On the mast of a spraying robot a plastic manifold block needs a shelf. The block is 68 mm long (x), 40 mm deep (y) and 40 mm high, and its middle is the datum. It has two 5.5 mm bores from top to bottom, at (-27, 13) and (27, -13), and fittings on its top and sides. It must come off from above.

The support is one upright of 25 mm square steel tube with 3 mm corner radii. Its flat side face is at x = 39 and its centre line at y = -5.

Somebody will lean on the block: take 200 N downward at its far end, x = -34. Spray liquid drips on it. One per robot, 20 a year.

Leaning on the far end gives 200 N × 73 mm = 14.6 N m at the upright. The joint can only be as wide as the tube's flat, 25 - 2 × 3 = 19 mm. A 5 mm plate of S235 then sees 184 MPa against a yield of 235, so it holds without a gusset.

The shelf has the block's own outline, 68 × 40 mm with 3 mm corners, so nothing sticks out among the hoses. A tongue 19 mm wide, set 5 mm off the middle to meet the upright squarely, bridges the last 5 mm and is welded on.

The plate is laser-cut and tapped M5 at the two bores. Long screws from above then hold the block without nuts underneath, and 5 mm gives a full diameter of thread. It is coated with the mast.

The part in OpenSCAD (millimetres):

```openscad
// Manifold shelf. In x and y about the middle of the manifold; z = 0 is the shelf's underside, 25 below that middle. Its tongue is welded to the right upright.

$fn = 96;

M5_D = 5;  // major diameter
TUBE = 25;
TUBE_R = 3;
PLATE_T = 5;
MAST_W = 540;
MAST_Y = -485;
UPRIGHT_X = MAST_W / 2 - TUBE / 2;
MANIFOLD_X = 206;
MANIFOLD_Y = -480;
MANIFOLD_L = 68;
MANIFOLD_SIZE = 40;
MANIFOLD_SCREWS = [[-27, 13], [27, -13]];

module holes(d, spots) {
    for (p = spots)
        translate(p) circle(d = d);
}

module rounded_rectangle(l, w, r) {
    offset(r = r) square([l - 2 * r, w - 2 * r], center = true);
}

module tongue() {
    width = TUBE - 2 * TUBE_R;
    translate([0, MAST_Y - MANIFOLD_Y - width / 2])
        square([UPRIGHT_X - TUBE / 2 - MANIFOLD_X, width]);
}

linear_extrude(height = PLATE_T)
    difference() {
        union() {
            rounded_rectangle(MANIFOLD_L, MANIFOLD_SIZE, 3);
            tongue();
        }
        holes(M5_D, MANIFOLD_SCREWS);
    }
```
